Feeds one spray tip on a crop-spraying drone. Heights are from the top face of the bar that carries it.
- Bar: upright eye, 18.3 mm bore, 22 mm deep, with two opposite keyways 3.3 mm wide that reach 11.2 mm from the axis. The part goes in from above and must not turn.
- Below the bar, a cap with the tip twists on by 30°. Its slots take two opposite lugs, 3 x 3 mm, standing 2 mm out from an 18 mm body, centred at -26.5 mm.
- The cap presses a gasket, 17.5 mm outside and 9 mm inside, against a rim at -30 mm.
- Supply: a 6 mm push-in fitting, 12 mm deep, on a level axis at +9 mm, square to the keyways; its tube end lies 26 mm from the upright axis.
- 4 bar, 0.45 L/min; the pumps relieve at 5 bar.
- Pesticides and fertiliser. 320,000 a year.

Polypropylene resists the chemicals, and 30% glass keeps the lugs and spigot stiff, so I mould it in PP-GF30. The mould splits through both axes, and a slide cores each passage.

The body is 18 mm across with a 24 mm collar that rests on the bar. Two keys, 3 mm wide, stop it from turning. The cap's lugs are equally wide and in line with the keys, so they pass down through the same keyways.

The main bore is 12.6 mm at the mouth, which leaves a 2.7 mm wall and a flat rim for the gasket. At 5 bar the hoop stress is only 0.5 x 6.3 / 2.7 = 1.2 MPa, so moulding and handling set the wall, not pressure.

The spigot is moulded straight to 6 mm for the fitting. Its bore tapers from 3.8 to about 3.4 mm, where 0.45 L/min flows at 0.8 m/s, slow enough to lose little pressure.

The model, in OpenSCAD:

```openscad
// Nozzle body. Origin under its collar. Two keys clock it, two lugs take the cap; the spigot takes a 6 mm push-in fitting.

$fn = 96;
eps = 0.01;

BAR_H = 22;
NOZZLE_D = 18;
SPIGOT_Z = 9;
SPIGOT_D = 6;
SPIGOT_L = 26;
SPIGOT_BORE = 3.8;
SPIGOT_DRAFT = 0.6;

LOCK_Z = -BAR_H - 4.5;
LOCK_WIDTH = 3;
LOCK_HEIGHT = 3;
NOZZLE_END = -BAR_H - 8;

r = NOZZLE_D / 2;

// The arc that rounds corner p between a and b, anticlockwise.
function rounded(a, p, b, radius, steps = 24) =
    let (
        way = atan2(p.y - a.y, p.x - a.x),
        turn = atan2(b.y - p.y, b.x - p.x) - way,
        inward = way + turn / 2 + 90,
        centre = p + radius / cos(turn / 2) * [cos(inward), sin(inward)]
    )
    [for (i = [0:steps])
        let (t = way - 90 + turn * i / steps)
        centre + radius * [cos(t), sin(t)]];

module body() {
    rotate_extrude()
        polygon(concat(
            [[0, NOZZLE_END], [r - 0.6, NOZZLE_END], [r, NOZZLE_END + 0.6], [r, 0],
             [12, 0.3], [12, 2.5], [r + 0.5, 3.2]],
            rounded([r + 0.5, 3.2], [r + 0.5, 15.5], [0, 16], 2.5),
            [[0, 16]]
        ));
}

module spigot() {
    translate([0, 0, SPIGOT_Z])
        rotate([0, 90, 0])
            cylinder(d = SPIGOT_D, h = SPIGOT_L);
}

module keys() {
    translate([-1.5, -r - 2, -8])
        cube([3, 2 * (r + 2), 9]);
}

// Two lugs along y, 2 proud of the radius.
module bayonet_lugs() {
    translate([0, 0, LOCK_Z])
        rotate([90, 0, 0])
            linear_extrude(height = 2 * (r + 2), center = true)
                offset(r = 0.8) offset(delta = -0.8)
                    square([LOCK_WIDTH, LOCK_HEIGHT], center = true);
}

module nozzle_bore() {
    rotate_extrude()
        polygon(concat(
            [[0, NOZZLE_END - eps], [6.3, NOZZLE_END - eps], [6.3, NOZZLE_END]],
            rounded([6.3, NOZZLE_END], [5.85, 13], [0, 13], 1.5),
            [[0, 13]]
        ));
}

module spigot_bore() {
    translate([SPIGOT_L + eps, 0, SPIGOT_Z])
        rotate([0, -90, 0])
            cylinder(
                r1 = SPIGOT_BORE / 2 + eps * tan(SPIGOT_DRAFT),
                r2 = SPIGOT_BORE / 2 - SPIGOT_L * tan(SPIGOT_DRAFT),
                h = SPIGOT_L + eps
            );
}

difference() {
    union() {
        body();
        spigot();
        keys();
        bayonet_lugs();
    }
    nozzle_bore();
    spigot_bore();
}
```
